- It seals a turning shaft where it enters a vacuum body, and locates the shaft's main bearing on the air side.
- Datum: the outer face of the body's boss, z outwards, on the shaft axis.
- Boss: 36 mm bore, 17.46 mm deep to the vacuum; 95 mm outside; four M6 threads on 66 mm.
- Shaft: 19.97 mm, polished; it swings 180°.
- Bearing 6004 (20 x 42 x 12), from z = 5.5 to 17.5, radial load 1 kN.
- A gearbox plate sits at z = 11.5, with a recess 52 mm across and 6.2 mm deep. Its screws go on into the boss.
- Vacuum 1e-8 mbar, helium leak of the whole valve below 1e-9 mbar l/s, body baked at 150 °C.
- 300 a year.

Shaft seal, bearing seat and gearbox spigot must share one axis, so they are all turned on one piece of 304. The bearing seat is masked when the rest is polished.

The nose is 35.95 mm and fills the boss's bore, ending 0.5 mm short of the vacuum face. Two inner grooves, 23.95 mm across, squeeze 2.5 mm cord by 20% on the shaft; grease fills the space between the rings. One outer groove, 31.3 mm across, squeezes 3 mm cord by 22% in the boss. It lies between the inner two along the axis, with 3.7 mm of metal between the grooves.

An 84 mm flange, 11.5 mm thick, has four 6.6 mm holes for the gearbox plate's screws, so the same screws clamp both pieces. Above it a 51.96 mm spigot centres the plate and surrounds the bearing. A 35 mm relief keeps the inner ring from rubbing.

The part in CadQuery (millimetres):

```python
"""Seal housing. z points outwards from the middle of the valve body, so the boss's outer face, the brief's datum, is at z = BOSS_TOP = 36.51."""

import cadquery as cq

WALL = 4.76
GAP = 38.1
INNER, OUTER = GAP / 2, GAP / 2 + WALL
STIFF_T = 12.7
BOSS_TOP = OUTER + STIFF_T
NECK_D = 84
ADAPTER_Z = 48
BOSS_BORE = 36
BOSS_PCD = 66
PILOT_D = 52
SHAFT_D = 20
MAIN_BEARING = (20, 42, 12)
MAIN_Z = 42
SHAFT_RINGS = (24.5, 33)
SHAFT_GROOVE = (23.95, 3.15)
NOSE_RING = 29
NOSE_GROOVE = (31.3, 4.15)
PILOT_TOP = MAIN_Z + MAIN_BEARING[2]


def section(outside, inside):
    """The half section of a turned piece."""
    return cq.Workplane("XZ").polyline([(d / 2, z) for d, z in outside + inside[::-1]]).close()


def groove(root, z, width, mouth):
    """The section of a square groove, between two diameters."""
    return section([(max(root, mouth), z + i * width / 2) for i in (-1, 1)], [(min(root, mouth), z + i * width / 2) for i in (-1, 1)])


NOSE_D, NOSE_Z = BOSS_BORE - 0.05, INNER + 0.5
SEAL_OUTSIDE = [(NOSE_D - 1.5, NOSE_Z), (NOSE_D, NOSE_Z + 1.5), (NOSE_D, BOSS_TOP), (NECK_D, BOSS_TOP), (NECK_D, ADAPTER_Z),
                (PILOT_D - 0.04, ADAPTER_Z), (PILOT_D - 0.04, PILOT_TOP - 0.5), (PILOT_D - 1, PILOT_TOP)]
SEAL_INSIDE = [(SHAFT_D + 0.2, NOSE_Z), (SHAFT_D + 0.2, MAIN_Z - 1), (35, MAIN_Z - 1), (35, MAIN_Z), (MAIN_BEARING[1], MAIN_Z),
               (MAIN_BEARING[1], PILOT_TOP - 0.5), (MAIN_BEARING[1] + 1, PILOT_TOP)]

part = section(SEAL_OUTSIDE, SEAL_INSIDE).revolve(360, (0, 0), (0, 1))
part = part.cut(groove(NOSE_GROOVE[0], NOSE_RING, NOSE_GROOVE[1], BOSS_BORE).revolve(360, (0, 0), (0, 1)))
for z in SHAFT_RINGS:
    part = part.cut(groove(SHAFT_GROOVE[0], z, SHAFT_GROOVE[1], SHAFT_D).revolve(360, (0, 0), (0, 1)))

bolt_holes = (
    cq.Workplane("XY", origin=(0, 0, BOSS_TOP))
    .polarArray(BOSS_PCD / 2, 45, 360, 4)
    .circle(6.6 / 2)
    .extrude(ADAPTER_Z - BOSS_TOP)
)

result = part.cut(bolt_holes)
```
